The rear opening of an underwater thruster must be closed, and a sacrificial anode carried there. z runs towards the tail.

Requirements:
- Housing: end face at z 239, 42 mm outside; 28 mm bore from z 234; M27 × 1 thread from z 227 to 234.
- A cable fitting's stud fills the housing up to z 227; stay behind it.
- Anode: zinc disc, 20 mm across and 3 thick, with a 4.3 mm hole for an M4 × 10 screw. Its front face sits at z 247.
- 30 bar outside, dry inside.
- It is opened on a bench with a pin spanner, with the anode in place.
- Yearly number: 160.

Water pushes the cap in with π/4 × 28² × 3 = 1.85 kN. A 42 mm rim takes that on the housing's end face at about 3 MPa, so the thread only keeps the cap on. Four millimetres of M27 × 1 are enough.

It is turned from 6061, threaded plug first, then the anode's side. The plug's O-ring groove has a 25.6 mm floor; in the 28 mm bore this squeezes a 1.5 mm cord by 20%. A relief behind the thread lets the tool run out.

A 9 mm boss lifts the anode 4 mm off the rim. Its M4 thread is blind, 9 mm deep, with about 7 mm of solid metal left behind the drill point, so it cannot leak. Two 3 mm spanner holes lie 13 mm from the axis, outside the 20 mm disc.

The part in FreeCAD (millimetres):

```python
"""Tail cap."""

import FreeCAD as App
import Part
from FreeCAD import Vector

PITCH = {2.5: 0.45, 3: 0.5, 4: 0.7, 5: 0.8, 6: 1, 8: 1.25}
DRILL_POINT = 0.3  # length of a drill's point for each mm of its diameter
SPANNER_D = 3
ANODE_Z = 247
TAIL_FACE = 243
TAIL_TAP = 9
TAIL_SPANNER_R = 13
TAIL_SPANNER_DEEP = 1.5
TAIL_OUT = [(27, 228.5, 0.7), (27, 232.5), (25.6, 232.5), (25.6, 234.5), (27.9, 234.5), (27.9, 235.7), (25.6, 235.7), (25.6, 237.7), (27.9, 237.7), (27.9, 239),
            (42, 239, 0.3), (42, TAIL_FACE, 2.5), (9, TAIL_FACE), (9, ANODE_Z)]


def turned(corners):
    """A solid turned about Z from its corners (radius, z)."""
    points = [Vector(r, 0, z) for r, z in corners]
    face = Part.Face(Part.makePolygon(points + points[:1]))
    solid = face.revolve(Vector(0, 0, 0), Vector(0, 0, 1), 360)
    return Part.makeSolid(solid.Shells[0])


def contour(outside):
    """The closed contour of a turned piece as (radius, z), with its chamfers drawn out."""
    ring = [*outside, (0, outside[-1][1]), (0, outside[0][1])]
    spots = [Vector(p[0] / 2, p[1], 0) for p in ring]
    drawn = []
    for k, (p, spot) in enumerate(zip(ring, spots)):
        if len(p) > 2:
            for step in (-1, 1):
                direction = spots[(k + step) % len(ring)] - spot
                direction.normalize()
                drawn.append(spot + direction * p[2])
        else:
            drawn.append(spot)
    return [(v.x, v.y) for v in drawn]


def tap_drill(d):
    return round(d - PITCH[d], 2 if d < 3 else 1)


def drill_depth(d, depth):
    """How deep the tap drill's full diameter goes under a thread of this depth."""
    return depth + 1.5 * PITCH[d]


def tapped(d, depth):
    """The room of a blind tapped hole that runs down from z = 0."""
    core, floor = tap_drill(d), drill_depth(d, depth)
    return turned([(0, 3), (d / 2, 3), (d / 2, -depth), (core / 2, -depth), (core / 2, -floor), (0, -floor - DRILL_POINT * core)])


def drilled(d, depth):
    """The room of a blind hole that runs down from z = 0."""
    return turned([(0, 3), (d / 2, 3), (d / 2, -depth), (0, -depth - DRILL_POINT * d)])


cap = turned(contour(TAIL_OUT))
cap = cap.cut(tapped(4, TAIL_TAP).translated(Vector(0, 0, ANODE_Z)))
for y in (TAIL_SPANNER_R, -TAIL_SPANNER_R):
    cap = cap.cut(drilled(SPANNER_D, TAIL_SPANNER_DEEP).translated(Vector(0, y, TAIL_FACE)))

result = cap
Part.show(result)
```
